Two displacers of a helium cold head move together, 25 mm at 72 rpm, and this part, at about 80 K, couples the lower one to the upper one, lets gas through to the lower one's bed and holds its seal. Taking the lower displacer's top face as datum, that displacer is 31.6 mm across with an M24 × 1.5 inside thread 12 mm deep and a porous disc 10 mm down, while the upper one has an eye with a 12 mm bore from 30 to 42 mm above the datum and a 4 mm cross pin at 36 mm. The seal is a pair of split rings, 32 mm outside and 2.9 mm wide together, over a spring hoop of 28.2 mm inside diameter; it runs in a 32 mm bore that is not exactly in line with the upper displacer's, the pull is at most 42 N, and we build 300 cold heads a year.

The two bores are never quite in line, so the coupling has to give sideways. An 11.6 mm rod in the 12 mm eye has 0.2 mm all round, but only along the pin can it use all of that. Across the pin, its 4.1 mm hole leaves 0.05 mm each way. There the link also swings on the pin, and the lower displacer, 31.6 mm in a 32 mm bore, has 0.2 mm of play of its own, which makes 0.25 mm. Up to that offset the lower displacer can follow its own bore. The link's head is 31.2 mm across, narrower than the displacer, and stays off the bore.

The seal's groove is 3 mm wide and exists only once the link is screwed in: the head is its upper wall and the displacer's end face its lower one. Before that, rings and hoop slide on over the thread without being stretched. The groove's floor is 27 mm across, so the hoop keeps 0.6 mm to move inward.

Four 3 mm holes on a 16 mm circle carry the gas down past the rod. They open into a recess 19.5 mm wide and 2 mm deep, which spreads the gas over the porous disc.

Stainless 304 stays tough at 80 K. The part is turned and threaded from bar, then drilled.

The model, in CadQuery:

```python
"""Displacer link."""

import cadquery as cq

PITCH = {3: 0.5, 4: 0.7, 5: 0.8, 6: 1, 8: 1.25, 10: 1, 12: 1.75, 14: 1.5, 16: 1, 18: 1, 24: 1.5}
SLIP = 0.1
BORE_2 = 32
END_GAP = 1
ROD_D = 12
PISTON_PLAY = 0.4
SEAL_W = 3
EYE_L = 12
EYE_PIN = 4
PLENUM, LEDGE = 2, 1.5  # a recess behind each porous disc spreads the gas over the whole bed
COLD_ROOT = 27
LINK_M, LINK_THREAD, LINK_HEAD, LINK_L, LINK_HOLE, LINK_PCD = 24, 10, 11, 41, 3, 16
BED_2 = LINK_M - PITCH[LINK_M]


def stud(m, length):
    """An outside thread with its relief and its chamfer."""
    relief = 2 * PITCH[m]
    return (
        cq.Workplane("XY", origin=(0, 0, -length))
        .circle(m / 2)
        .extrude(length - relief)
        .faces("<Z")
        .chamfer(0.7 * PITCH[m])
        .faces(">Z")
        .workplane()
        .circle((m - 1.5 * PITCH[m]) / 2)
        .extrude(relief)
    )


body = (
    stud(LINK_M, LINK_THREAD)
    .faces(">Z")
    .workplane()
    .circle(COLD_ROOT / 2)
    .extrude(SEAL_W)
    .faces(">Z")
    .workplane()
    .circle(BORE_2 / 2 - PISTON_PLAY)
    .extrude(LINK_HEAD - SEAL_W)
    .faces(">Z")
    .workplane()
    .circle((ROD_D - PISTON_PLAY) / 2)
    .extrude(LINK_L - LINK_HEAD)
)

recess = (
    cq.Workplane("XY", origin=(0, 0, -LINK_THREAD))
    .circle(BED_2 / 2 - LEDGE)
    .extrude(PLENUM)
)
gas_holes = (
    cq.Workplane("XY", origin=(0, 0, -LINK_THREAD))
    .polarArray(LINK_PCD / 2, 45, 360, 4)
    .circle(LINK_HOLE / 2)
    .extrude(LINK_THREAD + LINK_HEAD)
)
pin_hole = (
    cq.Workplane("YZ", origin=(0, 0, LINK_L + END_GAP - EYE_L / 2))
    .circle((EYE_PIN + SLIP) / 2)
    .extrude(ROD_D / 2, both=True)
)

result = body.cut(recess).cut(gas_holes).cut(pin_hole)
```
